The robot's front and back shells meet on its left side. This part holds both there, with the stop button, and ties them to an upright post.

Datum: the button's centre on the part's outer face, which leans inward 3 degrees going up. Sizes in mm.
- M4 shell screws in fore-and-aft pairs 23 apart, their middles at 311 down and 25 forward, 142 down and 9 forward, 503 up and 59 aft.
- Four more pairs astride a line through the datum that leans aft 6 degrees going up: ±16 at -69, ±68 at 3, ±45 at 220, ±16 at 450.
- The button's cup is 85 across. Its flange, 92 across, bears on the part's outer face and brings the slap.
- The post is 30 square with slots for M5 nuts. Its front face is 53 aft, its middle 95 inward.
- Two M4 standoffs for the back shell point aft from that face's plane, 49 inward, 315 and 145 down.

A slap on the button brings 250 N. 60 a year, indoors.

Fourteen shell screws and a post behind them call for one long strip with arms: 4 mm mild steel, laser-cut, bent and zinc plated. The 4 mm takes M4 threads directly.

Three arms, 30 mm wide, bend inward onto the post's front face. The lower two sit where the back shell's standoffs are needed and carry their threads. The third is 365 mm above the button.

The slap falls between the middle and upper arms, 507 mm apart: 250 × 142 × 365 / 507 = 26 N m. An 86 mm hole lets the cup through, so the strip widens to 146 mm there and keeps 30 mm of steel on each side, less a 4 mm thread in each. That gives about 185 MPa. In 3 mm sheet it would be about 330 MPa, and the strip would yield.

The middle arm takes 180 N of the slap, 51 mm off its own plane, which makes 141 MPa beside the hole for the post's screw.

CAD program (CadQuery, mm):

```python
"""Left flank rail. x points aft, y up the leaning face and z outward; the inner face is z = 0.
The brief's datum, the button's centre on the outer face, lies at (-214, 836.1, 4).
The constants are the robot's: z up from the floor, the front at -y, the origin under the drive axle."""

import math
import cadquery as cq


def sin(degrees):
    return math.sin(math.radians(degrees))


def cos(degrees):
    return math.cos(math.radians(degrees))


def tan(degrees):
    return math.tan(math.radians(degrees))


WALL = 3  # thermoformed ABS
THICK, THICK_R = 4, 4  # steel sheet, thick enough to tap M4, and its inside bend radius
CLEAR = {2.5: 2.9, 3: 3.4, 4: 4.5, 5: 5.5, 6: 6.6, 8: 9}  # ISO 273 medium
SIDES = (1, -1)
FLANK_X, TAPER = 255, 3  # the flanks at the floor, and their lean
SEAM_Z = 421
LEAN = 12
BACK_LEAN = 5.5
SPLIT_Y, SPLIT_KNEE_Z = -249, 1285  # the flank seam starts here, rises along the back, then along the front
SEAM_SCREW_Z, SEAM_SCREW_PITCH = (524, 693, 1337), 23
BACK_SCREW_X = 156
DROP_Y = -214
DROP_Z = 835
DROP_LEAN = 6
DROP_SCREWS = ((16, -69), (68, 3), (45, 220), (16, 450))  # across and along the leaning line through the button's centre
CUP_D = 80
CUP_WALL = 2.5
PROFILE = 30
PROFILE_X = 110
PROFILE_Y = -146
ARM_Z, ARM_W = (524, 693, 1200), 30
STRIP_Z, STRIP_EDGE = (505, 1346), 5.5
PROFILE_FRONT = PROFILE_Y - PROFILE / 2


def flank_x(z):
    return FLANK_X - z * tan(TAPER)


def split_y(z):
    return SPLIT_Y + (min(z, SPLIT_KNEE_Z) - SEAM_Z) * tan(BACK_LEAN) + max(z - SPLIT_KNEE_Z, 0) * tan(LEAN)


def on_flank(y, z):
    return y, z / cos(TAPER)


def on_arm(z, x):
    """The point, up and outward in the rail's frame, where the arm at height z passes the robot's x."""
    return z / cos(TAPER), 2 * WALL + THICK - (flank_x(z) - x) / cos(TAPER)


def drop_point(across, along):
    y, z = on_flank(DROP_Y, DROP_Z)
    return y + across * cos(DROP_LEAN) + along * sin(DROP_LEAN), z - across * sin(DROP_LEAN) + along * cos(DROP_LEAN)


STRIP_POINTS = [on_flank(split_y(z) + way * SEAM_SCREW_PITCH / 2, z) for z in SEAM_SCREW_Z for way in SIDES]
STRIP_POINTS += [drop_point(way * across, along) for across, along in DROP_SCREWS for way in SIDES]


def arm_holes(points, diameter):
    """Cutters through the arms' folded faces."""
    return (
        cq.Workplane("YZ", origin=(PROFILE_FRONT + 1, 0, 0))
        .pushPoints(points)
        .circle(diameter / 2)
        .extrude(-(THICK + 2))
    )


def arm(start, up, length):
    """An arm with its root in the sheet, folded inward from start."""
    return (
        cq.Workplane("XZ", origin=(0, up, 0))
        .moveTo(start - 10, 0)
        .lineTo(start, 0)
        .tangentArcPoint((THICK_R, -THICK_R))
        .lineTo(start + THICK_R, -THICK_R - length)
        .lineTo(start + THICK_R + THICK, -THICK_R - length)
        .lineTo(start + THICK_R + THICK, -THICK_R)
        .tangentArcPoint((-THICK_R - THICK, THICK_R + THICK))
        .lineTo(start - 10, THICK)
        .close()
        .extrude(ARM_W / 2, both=True)
    )


def strip_edge(way):
    """The front (-1) or rear (1) edge of the strip behind the flank seam, from the bottom up."""
    low, middle, top = ([(split_y(z) + way * (SEAM_SCREW_PITCH / 2 + STRIP_EDGE), z / cos(TAPER))] for z in (STRIP_Z[0], SEAM_SCREW_Z[1], STRIP_Z[1]))
    reach = STRIP_EDGE - 0.5
    drop = [drop_point(way * (across + reach + grow), along + shift) for (across, along), grow, shifts in
            zip(DROP_SCREWS, (24, 0, 0, 1), ((0,), (-12, 12), (0,), (0,))) for shift in shifts]
    return low + middle + drop + top


def make_left_flank_rail():
    """Takes the screws along the seam and the blow on the stop button, and reaches in to the post with three arms."""
    start, rear = PROFILE_FRONT - THICK - THICK_R, strip_edge(1)
    arms = [z / cos(TAPER) for z in ARM_Z]
    lug, low = rear[5][1], rear[0][1]
    edge = start - 3
    outline = [(edge, low), (edge, rear[2][1]), *rear[3:5], (edge, rear[4][1] + 70), (edge, lug - 18), (rear[5][0], lug - 8), (rear[5][0], lug + 8),
               (edge, lug + 18), (edge, arms[2] + ARM_W), *rear[6:], *strip_edge(-1)[::-1]]
    part = (
        cq.Workplane("XY")
        .polyline(outline)
        .close()
        .pushPoints(STRIP_POINTS)
        .circle(4 / 2)
        .pushPoints([drop_point(0, 0)])
        .circle((CUP_D + 2 * CUP_WALL + 1) / 2)
        .extrude(THICK)
    )
    for z, up in zip(ARM_Z, arms):
        reach = flank_x(z) - 2 * WALL - THICK - THICK_R - PROFILE_X + 12
        part = part.union(arm(start, up, round(reach)))
    part = part.cut(arm_holes([on_arm(z, PROFILE_X) for z in ARM_Z], CLEAR[5]))
    return part.cut(arm_holes([on_arm(z, BACK_SCREW_X) for z in ARM_Z[:2]], 4))


result = make_left_flank_rail()
```
